This panel closes the rear of a small outdoor vehicle and carries its controls. 150 a year; no moulds.

Datum: centreline, ground, and the upright plane touching the rear rail's outside.

- Top: hooks 59 mm wide, centred 213 mm each side, clamp it to the rail. Their tops are at 470 mm; M6 screws at 193 and 233 mm, 437 high.
- Bottom: M6 screws 158 mm each side, 28.8 mm out, 160.8 high, on supports leaning 56° from level, facing out and down.
- Tyres: 314 mm across, axle 83.5 mm inboard and 157 high, rising 40; inner flanks 199 mm from centre at the closest.
- Controls: M20 charging inlet, M16 payload socket, 22 mm key switch, 16 mm push button, 1/4 inch aerial that needs open air. All must be usable from above.
- Reach at most 170 mm out, and no lower than 120 mm.
- Low mass.

One sheet of 5 mm 5052-H32, laser-cut and bent twice, runs from the rail to the lower supports. Aluminium keeps it light, and this alloy takes the 6.5 mm inside radius.

From the upright top the sheet breaks into a 140 mm slope, 29° from level, then returns under as a 186 mm apron at 56° to match the supports. The slope turns the controls upward. Inlet and payload socket sit 35 mm down it; key switch, button and aerial sit at 95 mm. The aerial thus stands outside the metal.

The panel is 556 mm wide, but 47 mm below the nose the apron narrows to 344 mm. Its edges at 172 mm then pass between the tyres, 27 mm clear at the closest.

Notches 4 mm deep let the rail hooks lie flush. Screw holes are 7 mm for M6, to absorb the scatter of a welded frame. Six pointed slots, 26 mm wide, open the slope. Exposed cut edges are broken by 0.3 mm.

The model, in build123d:

```python
"""Rear panel."""

from math import cos, radians, sin
from build123d import *

HEIGHT = 470
EDGE_BREAK = 0.3  # the cut edges of sheet pieces that are too large to tumble are brushed
PANEL_T, PANEL_BEND, PANEL_ROUND, PANEL_HOLE = 5, 6.5, 8, 7  # ISO 273 coarse, for the scatter of the welded frame
NOTCH_Z = 405
END_HALF, END_EAR, END_NOTCH = 278, 176, 150
SHOULDER_Z, SLOPE, SLOPE_L = 366, 29, 140
APRON, APRON_L, APRON_HALF, WING_L = 56, 186, 172, 47
APRON_SCREW_X, APRON_SCREW_S = 158, 169
SLOT_W, SLOT_END, SLOT_POINT = 26, 109, 18
SLOTS = ((76.5, 30), (139, 45), (201.5, 54))  # across, and where the point begins down the slope
METER_S, BUTTON_S, METER_HOLE, BUTTON_HOLE = 35, 95, 45, 22.3  # METER_S places the two sockets, BUTTON_S the other controls; BUTTON_HOLE is the key switch's, that of IEC 60947-5-1
SOCKET_X, CHARGE_THREAD, PAYLOAD_THREAD = 25, 20, 16  # in the rear slope; neither socket takes the other's plug
AERIAL_X, AERIAL_HOLE = 40, 6.5  # beside the key switch, outside the metal body
RELEASE_D = 16
CLAMP_W = 59
CLAMP_PITCH = 40
CLAMP_X = 213
CLAMP_SCREW_Z = 437
CLAMP_NOTCH = 4


def polar(radius, angle):
    return radius * cos(radians(angle)), radius * sin(radians(angle))


def outline(points, plane=Plane.XY):
    """A polygon; a third number rounds that corner."""
    area = sum(a[0] * b[1] - a[1] * b[0] for a, b in zip(points, [*points[1:], points[0]]))
    with BuildSketch(plane) as sketch:
        Polygon(*[p[:2] for p in points[:: 1 if area > 0 else -1]], align=None)
        for x, y, radius in (p for p in points if len(p) > 2):
            fillet(sketch.vertices().sort_by_distance((x, y, 0))[0], radius)
    return sketch.sketch


def mirrored(half):
    """The points of one half, and their mirror image across x = 0."""
    return [*half, *[(-p[0], *p[1:]) for p in reversed(half) if p[0]]]


def folded(points, t, radius, plane):
    """The section of bent sheet: the points follow one face, the metal lies to their left. A third number is that bend's own inside radius."""
    ways = [(Vector(b[:2]) - Vector(a[:2])).normalized() for a, b in zip(points, points[1:])]
    near, far = [], []
    for p, a, b in zip(points, [ways[0], *ways], [*ways, ways[-1]]):
        inside, left = p[2] if len(p) > 2 else radius, a.cross(b).Z
        q = Vector(p[:2]) + Vector(-a.Y - b.Y, a.X + b.X) * (t / (1 + a.dot(b)))
        near.append((*p[:2], inside + t * (left > 0)) if abs(left) > 1e-6 else p[:2])
        far.append((q.X, q.Y, inside + t * (left < 0)) if abs(left) > 1e-6 else (q.X, q.Y))
    return outline(near + far[::-1], plane)


def cut_edges(sheet, t):
    """Where the cut faces of a sheet piece meet its two sides; the round holes that screws and controls cover are left out."""
    across = lambda edge: edge.geom_type == GeomType.LINE and abs(edge.length - t) < 1e-4
    covered = lambda edge: edge.is_closed and round(2 * edge.radius) <= METER_HOLE
    return [edge for face in sheet.faces() if any(map(across, face.edges())) for edge in face.edges() if not across(edge) and not covered(edge)]


def discs(d, points, plane=Plane.XY):
    with BuildSketch(plane) as holes:
        with Locations(*points):
            Circle(d / 2)
    return holes.sketch


SHOULDER = Vector(0, -PANEL_T, SHOULDER_Z)
DOWN_SLOPE, DOWN_APRON = Vector(0, *polar(1, 180 + SLOPE)), Vector(0, *polar(1, -APRON))
NOSE = SHOULDER + DOWN_SLOPE * SLOPE_L
SLOPE_FACE = Plane(SHOULDER, x_dir=(1, 0, 0), z_dir=DOWN_SLOPE.cross(Vector(1, 0, 0)))  # outer faces of an end panel; -y runs down them
APRON_FACE = Plane(NOSE, x_dir=(1, 0, 0), z_dir=DOWN_APRON.cross(Vector(1, 0, 0)))


def ear(clamp, inner, notch):
    """The top edge of a panel from an ear's outer end inward; the clamp lies flush in its notch."""
    a, b = clamp + CLAMP_W / 2 + 0.3, clamp - CLAMP_W / 2 - 0.3
    return [(a, HEIGHT), (a, HEIGHT - CLAMP_NOTCH), (b, HEIGHT - CLAMP_NOTCH), (b, HEIGHT), (inner, HEIGHT, 6), (notch, NOTCH_Z, 6)]


def clamp_holes(clamp):
    return [(side * clamp + off, CLAMP_SCREW_Z) for side in (-1, 1) for off in (-CLAMP_PITCH / 2, CLAMP_PITCH / 2)]


edge_break = EDGE_BREAK
controls = [(-SOCKET_X, METER_S, CHARGE_THREAD + 0.3), (SOCKET_X, METER_S, PAYLOAD_THREAD + 0.3), (0, BUTTON_S, BUTTON_HOLE), (AERIAL_X, BUTTON_S, AERIAL_HOLE), (-AERIAL_X, BUTTON_S, RELEASE_D + 0.2)]
edge_break = edge_break

fold = [Vector(0, -PANEL_T, HEIGHT), SHOULDER, NOSE, NOSE + DOWN_APRON * APRON_L]
with BuildPart() as panel:
    extrude(folded([(p.Y, p.Z) for p in fold], PANEL_T, PANEL_BEND, Plane.YZ), END_HALF, both=True)
    above = [(END_HALF + 5, HEIGHT + 5), (END_HALF + 5, NOTCH_Z), (END_HALF, NOTCH_Z), (END_HALF, HEIGHT, PANEL_ROUND), *ear(CLAMP_X, END_EAR, END_NOTCH)]
    extrude(outline(mirrored(above), Plane.XZ), PANEL_T, mode=Mode.SUBTRACT)
    extrude(discs(PANEL_HOLE, clamp_holes(CLAMP_X), Plane.XZ), PANEL_T, mode=Mode.SUBTRACT)
    below = [(END_HALF + 5, -APRON_L - 5), (END_HALF + 5, -WING_L / 2), (END_HALF, -WING_L / 2), (END_HALF, -WING_L, PANEL_ROUND), (APRON_HALF, -WING_L, 6), (APRON_HALF, -APRON_L, PANEL_ROUND)]
    extrude(outline(mirrored(below), APRON_FACE), -PANEL_T, mode=Mode.SUBTRACT)
    extrude(discs(PANEL_HOLE, [(x, -APRON_SCREW_S) for x in (-APRON_SCREW_X, APRON_SCREW_X)], APRON_FACE), -PANEL_T, mode=Mode.SUBTRACT)
    with BuildSketch(SLOPE_FACE):
        for x, point in [(side * x, point) for x, point in SLOTS for side in (-1, 1)]:
            foot = SLOT_W / 2 - SLOT_END
            Polygon((x, -point), (x - SLOT_W / 2, -point - SLOT_POINT), (x - SLOT_W / 2, foot), (x + SLOT_W / 2, foot), (x + SLOT_W / 2, -point - SLOT_POINT), align=None)
            with Locations((x, foot)):
                Circle(SLOT_W / 2)
        for x, down, d in controls:
            with Locations((x, -down)):
                Circle(d / 2)
    extrude(amount=-PANEL_T, mode=Mode.SUBTRACT)
    if edge_break:
        chamfer(cut_edges(panel, PANEL_T), edge_break)

result = panel.part
```
